Below its blades, a turbomolecular pump drags gas down to the outlet with a smooth spinning skirt. This fixed part surrounds the skirt. Heights are from the base's flat top.

- Skirt: 140 mm across, 35,000 rpm, clockwise from above. Its radius grows 0.2 mm with speed and 0.16 mm with heat, and it can land 0.15 mm off centre.
- Base: a centring ridge of 186 mm bore, 4 mm high; eight M6 threads on a 166 mm circle; an exhaust channel from 120 to 154 mm across.
- The lowest blade row, 176 mm across, spins from 64 to 70 mm.
- At 71 mm the part carries a stack of stator rims, 178 to 186 mm across. A ring of 186.08 mm bore slips 2 mm over its outside.
- A seized rotor gives 10.5 kN m. The part must break loose below that and turn in the closed casing.
- Chlorine and fluorine compounds; heat radiated by the skirt must reach the base.
- 500 a year.

Gas at this depth is too dense for blades, so six spiral grooves guide what the skirt drags along. They are right-handed, which sends gas downward when the skirt turns clockwise. Each is 5 mm deep and 19 mm wide along the axis, with 5 mm lands. Their floors reach 151.6 mm across, so they open fully into the exhaust channel.

The bore is 141.6 mm, a gap of 0.8 mm. Growth, heat and a landing take 0.51 mm, which leaves 0.29 mm.

The body ends at 62 mm, 2 mm below the blades. Only a thin rim of 178 mm bore goes on to 71 mm to carry the stack.

Eight M6 screws are the weak link: 8 × 20.1 mm² × 420 MPa × 83 mm = 5.6 kN m. Counterbores 34 mm deep leave 28 mm under the heads, and stay 1.7 mm clear of the grooves.

The ring is turned from 6061, which conducts heat well, and its grooves are milled. Black nickel absorbs the skirt's heat and resists the gas.

The part in CadQuery (millimetres):

```python
"""Drag stator."""

import cadquery as cq

EDGE = 0.5
SLIP = 0.04
CLEAR = {3: 3.4, 4: 4.5, 5: 5.5, 6: 6.6, 10: 12}
RIDGE_R = 93
TIP_R = 88
BLADE_GAP = 1
SHROUD_R = TIP_R + BLADE_GAP
LOWER_HUB_R, LOWER_ROTOR_H = 70, 6
DRAG_L, DRAG_GAP, DRAG_STARTS, DRAG_LEAD, DRAG_LAND, DRAG_DEPTH = 62, 0.8, 6, 144, 5, 5
DRAG_SCREWS_R, DRAG_SCREWS, DRAG_GRIP, DRAG_COUNTERBORE = 83, 8, 28, 11
LEVEL = DRAG_L + LOWER_ROTOR_H + 3 * BLADE_GAP

width, bore = DRAG_LEAD / DRAG_STARTS - DRAG_LAND, LOWER_HUB_R + DRAG_GAP
outer = RIDGE_R - SLIP

# right-handed, so that the skirt sweeps the gas downward
helix = cq.Wire.makeHelix(DRAG_LEAD, DRAG_L + width + 2, bore, center=cq.Vector(0, 0, -1))
groove = (
    cq.Workplane("XZ")
    .polyline([
        (bore - 1, -1 - width),
        (bore + DRAG_DEPTH, -1 - width),
        (bore + DRAG_DEPTH, -1),
        (bore - 1, -1),
    ])
    .close()
    .sweep(helix, isFrenet=True)
)

stator = (
    cq.Workplane("XZ")
    .polyline([
        (bore, 0),
        (outer - EDGE, 0),
        (outer, EDGE),
        (outer, LEVEL),
        (SHROUD_R, LEVEL),
        (SHROUD_R, DRAG_L),
        (bore, DRAG_L),
    ])
    .close()
    .revolve(360, (0, 0, 0), (0, 1, 0))
)
for i in range(DRAG_STARTS):
    stator = stator.cut(groove.rotate((0, 0, 0), (0, 0, 1), 360 / DRAG_STARTS * i))

screws = (
    cq.Workplane("XY")
    .polarArray(DRAG_SCREWS_R, 0, 360, DRAG_SCREWS)
    .circle(CLEAR[6] / 2)
    .extrude(DRAG_L)
)
counterbores = (
    cq.Workplane("XY", origin=(0, 0, DRAG_GRIP))
    .polarArray(DRAG_SCREWS_R, 0, 360, DRAG_SCREWS)
    .circle(DRAG_COUNTERBORE / 2)
    .extrude(DRAG_L - DRAG_GRIP)
)

result = stator.cut(screws).cut(counterbores)
```
